- In a pump head, a lift-off block is locked by turning its stainless cam shaft through 180°. This piece holds the shaft's rear end down, without play.
- Datum: locked shaft axis, seen from the front; depth d forward from the pocket's floor.
- Shaft: 10 mm round in front of d 4.5. Behind that, to d 0.5, a D of radius 4.9 with its flat 1 mm past centre. It enters from above, round side right. Locked, the round side is left, and a land 4.75 mm from the axis faces 30° left of upwards.
- Polycarbonate pocket, 7 mm deep: top edge at y 10.5, 27 mm wide before its corners are rounded R2; flanks close at 23° to an R8.3 bottom; floor corners R1.2. The top edge is open within x ±5.7 and weak beside that. Lugs begin at d 4, x ±10.3, y 3.
- Load: 105 N upwards, estimated.
- Wiped with ethanol. 2,000 a year.

A steel cam rubs here under load, so I mould the plate in acetal, which slides well on stainless.

The mouth is 6.35 mm wide and passes the upright D, which measures 5.9 mm. From the left a hook reaches 3.85 mm over the channel. Its underside slopes by 30° to match the land, so the 105 N also push the shaft sideways with 105 x tan 30° = 61 N. That holds it against the channel's right side and takes out the play. The hook's root is 7.7 mm high and 4 mm thick; bending there is about 105 x 2.7 / 39 = 7 MPa.

In front, a 3 mm rib round the 10.2 mm channel guides the shaft's round part.

The top bears on the pocket only beyond x ±7.5 and is 0.3 mm lower between, which spares the weak ends of the pocket's edge. The back edge is rounded to clear the floor corners.

CAD program (CadQuery, mm):

```python
"""Rear lock plate. Origin: the locked shaft's axis at d 4; z points forward."""

from math import copysign, cos, hypot, radians, tan
import cadquery as cq

WALL = 3
DRAFT = 0.6
HEAD_DEEP = 33
HEAD_IN = 23
CAM_D = 10
CAM_FLAT = 1
LOCK_TOP = 10.5
CAM_R = 4.9
HOOK_SLOPE = 30
LOCK_T = 4
LOCK_RIB = 2
LOCK_PLAY = 0.1
POCKET_R, LOCK_RELIEF, LOCK_SHOULDER, GATE_FLAT = 1.2, 0.3, 7.5, 0.6
OVER_CENTRE = 0.15  # the cam's land lies so far under its crest

LOCK_OUTLINE = [(0, -21, 8.3), (13.5, LOCK_TOP, 2), (-13.5, LOCK_TOP, 2)]  # x, y, corner radius


def rounded(corners, inset=0, height=0):
    """The closed outline through these (x, y, radius) corners, counterclockwise, with its sides moved inward."""
    up = cq.Vector(0, 0, 1)
    points = [cq.Vector(x, y, 0) for x, y, _ in corners]
    outline = cq.Workplane("XY", origin=(0, 0, height))
    for i, (_, _, radius) in enumerate(corners):
        into = (points[i] - points[i - 1]).normalized()
        away = (points[(i + 1) % len(points)] - points[i]).normalized()
        turn, bend = into.cross(away).z, 1 + into.dot(away)
        corner = points[i] + up.cross(into + away) * (inset / bend)
        if radius:
            radius -= inset if turn > 0 else -inset
        setback = radius * abs(turn) / bend
        start, end = corner - into * setback, corner + away * setback
        outline = outline.lineTo(start.x, start.y) if i else outline.moveTo(start.x, start.y)
        if radius:
            centre = start + up.cross(into) * copysign(radius, turn)
            middle = centre + (corner - centre).normalized() * radius
            outline = outline.threePointArc((middle.x, middle.y), (end.x, end.y))
    return outline.close()


def drafted(corners, amount, angle=DRAFT):
    """An extrusion that narrows as it leaves its sketch."""
    low = rounded(corners).val()
    high = rounded(corners, amount * tan(radians(angle)), amount).val()
    return cq.Workplane(obj=cq.Solid.makeLoft([low, high], True))


def make_lock_plate():
    """Its hook draws the cam down; the rib in front of it guides the cam shaft's round part."""
    half, neck, land, top = CAM_D / 2 + LOCK_PLAY, -CAM_FLAT - 0.25, CAM_R - OVER_CENTRE, LOCK_TOP - LOCK_RELIEF
    under = lambda x: (x, land / cos(radians(HOOK_SLOPE)) + x * tan(radians(HOOK_SLOPE)))
    mouth = half + 0.8 * (2.5 - LOCK_RELIEF) / 2.5  # the free ends flare from half to here
    low, bore_r = -half - 0.3, half - 0.01
    apex, right, left = LOCK_OUTLINE

    hooked = [
        apex,
        right,
        # its shoulders bear on the pocket's rim, clear of the free ends
        (LOCK_SHOULDER, LOCK_TOP, 0),
        (LOCK_SHOULDER - LOCK_RELIEF, top, 0),
        (mouth, top, 0),
        (half, LOCK_TOP - 2.5, 0),
        (half, low, bore_r),
        (-half, low, bore_r),
        (*under(-half), 1),
        (*under(neck), 0.8),
        (neck, LOCK_TOP - 3.5, 0.8),
        (neck - 2.5, top, 0),
        (-LOCK_SHOULDER + LOCK_RELIEF, top, 0),
        (-LOCK_SHOULDER, LOCK_TOP, 0),
        left,
    ]
    outer = half + LOCK_RIB
    rib = [
        (-outer, -outer, outer - 0.01),
        (outer, -outer, outer - 0.01),
        (outer, top, 0),
        (mouth, top, 0),
        (half, LOCK_TOP - 2.5, 0),
        (half, low, bore_r),
        (-half, low, bore_r),
        (-half, LOCK_TOP - 2.5, 0),
        (-mouth, top, 0),
        (-outer, top, 0),
    ]

    # room for the gate's vestige
    x, y, r = apex
    gate_y = y + r * (hypot(right[0], LOCK_TOP - y) / right[0] - 1) + GATE_FLAT
    gate = (
        cq.Workplane("YZ")
        .polyline([(gate_y, 0), (gate_y + LOCK_T * tan(radians(DRAFT)), LOCK_T), (y, LOCK_T), (y, 0)])
        .close()
        .extrude(20, both=True)
    )

    round_top = rounded(LOCK_OUTLINE, -0.02).extrude(LOCK_T).faces(">Z").edges().fillet(POCKET_R + 0.2)
    plate = drafted(hooked, LOCK_T).cut(gate).intersect(round_top)
    return plate.mirror("XY").union(drafted(rib, HEAD_DEEP - HEAD_IN - LOCK_T - WALL))


result = make_lock_plate()
```
